Three motor leads leave a drone's boom through a slot in its wall, and the cut edge must not wear through their insulation. The boom is an aluminium tube, 25 mm outside with a 1 mm wall. Its slot is 27 mm long overall and 14.4 wide, with round ends, and runs along the tube. Design the piece that protects the leads there.

The leads are 3.5 mm thick, lie side by side at 3.7 mm pitch and leave at a slant along the boom. Motor vibration shakes them all the time. More leads run through the bore, so nothing may stand into it. Measured from the slot's centre, a clamp begins 21 mm along the tube. A flat plate lies 17.5 mm from the tube's axis. We need 640 a year, all alike.

The leads need a smooth, insulating edge between them and a 1 mm metal wall. I print it in PA12 powder: the curved seat costs nothing extra, and no mould is needed.

A collar fills the slot with 0.15 mm play all round and ends flush with the tube's bore. Its wall is 1.2 mm, which leaves an opening of 24.3 × 11.7 mm. Three leads side by side take 2 × 3.7 + 3.5 = 10.9 mm, so they pass without being squeezed, and the length leaves room for their slant.

With only 0.4 mm to spare on each side, the shaking leads will rub on the rims of the opening. Left plain, these would be sharp, about 65° along the outer rim's long sides, and grainy, as PA12 comes out of the powder, and would wear the insulation. So both rims are rounded to a 0.5 mm radius, and the prints are tumbled smooth.

Outside, a lip 1.2 mm thick reaches 2 mm past the slot all round. It follows the tube's curve, stops the guard falling in and gives the glue an area to hold. The lip ends 15.5 mm from the slot's centre, clear of the clamp at 21, and stands 13.7 mm from the axis, under the plate at 17.5.

The part in CadQuery (millimetres):

```python
"""Lead guard. Lines the slot where the motor leads leave the boom."""

import cadquery as cq

BOOM_D = 25
BOOM_WALL = 1
LEAD_SLOT_L = 27
LEAD_SLOT_W = 14.4
GUARD_WALL = 1.2
GUARD_LIP = 2
GUARD_T = 1.2
GUARD_RIM_R = 0.5  # the leads rub here, so the prints are tumbled smooth too
PRINT_PLAY = 0.3


def slot(length, width):
    return cq.Workplane("XY").slot2D(length, width).extrude(BOOM_D)


def rod(radius):
    return cq.Workplane("YZ").circle(radius).extrude(LEAD_SLOT_L, both=True)


guard = (
    slot(LEAD_SLOT_L + 2 * GUARD_LIP, LEAD_SLOT_W + 2 * GUARD_LIP)
    .cut(rod(BOOM_D / 2))
    .union(slot(LEAD_SLOT_L - PRINT_PLAY, LEAD_SLOT_W - PRINT_PLAY))
    .cut(slot(LEAD_SLOT_L - PRINT_PLAY - 2 * GUARD_WALL, LEAD_SLOT_W - PRINT_PLAY - 2 * GUARD_WALL))
    .cut(rod(BOOM_D / 2 - BOOM_WALL))
    .intersect(rod(BOOM_D / 2 + GUARD_T))
)

result = (
    guard.edges("|X")
    .filter(lambda e: abs(e.Center().y) < LEAD_SLOT_W / 2 - GUARD_WALL)
    .fillet(GUARD_RIM_R)  # runs on from the opening's long sides round its ends
)
```
